Dust on the steel band over a rodless cylinder's slot must not get under the slider, and the band has to lie flat again once the slider has passed. Each slider has one part at either end for this, 1,600 a year. Positions are from the slider's middle and from the bore's axis. The band, 19 mm wide, has its outer face at 28.15 mm and lands there about 74 mm from the middle. It lies in a groove 20 mm wide, whose mouth, the tube's face, is at 30 mm. The part sits in a channel 20 mm wide, which ends at 78.85 mm and is closed by a sheet at 45.5 mm; a 4 mm cross pin passes at 74 mm along and 37 mm out. Beyond the slider is an end cover, 11 mm thick, with an opening 20.6 mm wide that reaches out to 35.5 mm. The slider can move 0.3 mm toward the tube before its own bearings touch. The thrust tilts it, so that its leading end lifts: 0.1 mm while the piston's guide rings are new, and about 0.3 mm once they have worn until those bearings touch.

Wiping and pressing down need different stiffness, so one moulding has two edges.

A lip, 1 mm thick and 15 mm long, reaches out between the band and the end cover, below the cover's opening. It is moulded 1.5 mm past the band's face, to be sprung against it and push dirt outward. A lip 7 mm long and 0.2 mm past the band wouldn't stay there: the draft would leave only 0.07 mm of that at the band's edges, which the leading lip would leave even on new guide rings, and on worn ones it would lift 0.34 mm and stand clear of the whole band. Of the 1.5 mm, the draft leaves 1.38 mm at the band's edges, and a trailing lip, which sinks 0.37 mm on worn rings, is bent 1.75 mm there. Acetal held bent for months springs back only about half way, here 0.87 mm, but that still covers the 0.74 mm by which the lip rises when the slider turns back and it leads. The lip presses with about 4 N when new and 2 N later, and stands 3.5 mm out of the end cover, where nothing is in its way. Behind it a rigid sole stands 0.5 mm off the band. That is 0.2 mm more than the slider can move, so the sole never carries the slider, yet a band that lifts is pressed back to its magnets. The sole slopes up toward the middle to meet the rising band.

Acetal springs well and slides on steel. The body is 19.6 mm wide in its 20 mm channel, with 2.5 mm walls round a hollow to keep the moulding even. A boss takes the cross pin, and the top reaches the closing sheet, so pin and sheet together stop it from turning. It is moulded along the pin hole, with 0.6° of draft.

The part in CadQuery (millimetres):

```python
"""Scraper. Closes the slider's end and lays the band back on its magnets. Pin and top cover hold it fast, and its sprung lip wipes the band.

x runs from the slider's middle toward its end, and -Y from the bore's axis out through the slot.
"""

import math

import cadquery as cq

DRAFT = 0.6  # degrees, on moulded pieces
BAND_U = 28
SLIDER_US = (30.7, 45.5)
PAD_PLAY = 0.3
SCRAPER_PIN = (74, 37)
SCRAPER_PIN_D = 4
BAND_T = 0.15
SCRAPER_HEEL, SCRAPER_SOLE, SCRAPER_END, SCRAPER_W, SCRAPER_WALL, SCRAPER_PLAY = 66, (72.5, 75.5), 78.5, 9.8, 2.5, PAD_PLAY + 0.2  # the pads bear before the sole does
WIPER_L, WIPER_T, WIPER_RISE, WIPER_PRESS = 15, 1, 1.3, 1.5  # the scraper's lip presses on the band with about 4 N, and 2 N once the acetal has set


(x, u), end, wall = SCRAPER_PIN, SCRAPER_END, SCRAPER_WALL
sole, top, heel = BAND_U + BAND_T + SCRAPER_PLAY, SLIDER_US[1], SCRAPER_HEEL
root, edge = sole + WIPER_RISE, BAND_U + BAND_T - WIPER_PRESS
lip = [(end, -root - WIPER_T), (end + WIPER_L, -edge - WIPER_T), (end + WIPER_L, -edge), (end, -root)]
outline = [*lip, (SCRAPER_SOLE[1], -sole), (SCRAPER_SOLE[0], -sole), (heel, -sole - 1.1), (heel, -sole - 1.1 - wall), (end - wall, -sole - wall - 0.3),
           (end - wall, wall - top), (heel, wall - top), (heel, -top), (end, -top)]
inner_corners = cq.selectors.BoxSelector((end - wall - 0.1, -top, -1), (end - wall + 0.1, 0, 1))

profile = (
    cq.Sketch()
    .polygon([*outline, outline[0]])
    .vertices(inner_corners)
    .fillet(1)
    .reset()
    .push([(x, -u)])
    .circle(SCRAPER_PIN_D / 2 + 1.6)
    .reset()
    .push([((x + end - 1) / 2, -u)])
    .rect(end - x - 1, SCRAPER_PIN_D + 3.2)
    .reset()
    .clean()
)

# the draft narrows the piece both ways from its middle
upper = cq.Workplane("XY").placeSketch(profile).extrude(SCRAPER_W, taper=DRAFT)
middle = profile.faces().val().outerWire()
side = middle.offset2D(-SCRAPER_W * math.tan(math.radians(DRAFT)), "intersection")[0].translate(cq.Vector(0, 0, -SCRAPER_W))
lower = cq.Workplane(obj=cq.Solid.makeLoft([middle, side], True))

pin = cq.Workplane("XY").pushPoints([(x, -u)]).circle(SCRAPER_PIN_D / 2).extrude(SCRAPER_W, taper=-DRAFT)
scraper = upper.union(lower).cut(pin).cut(pin.mirror("XY"))

result = scraper
```
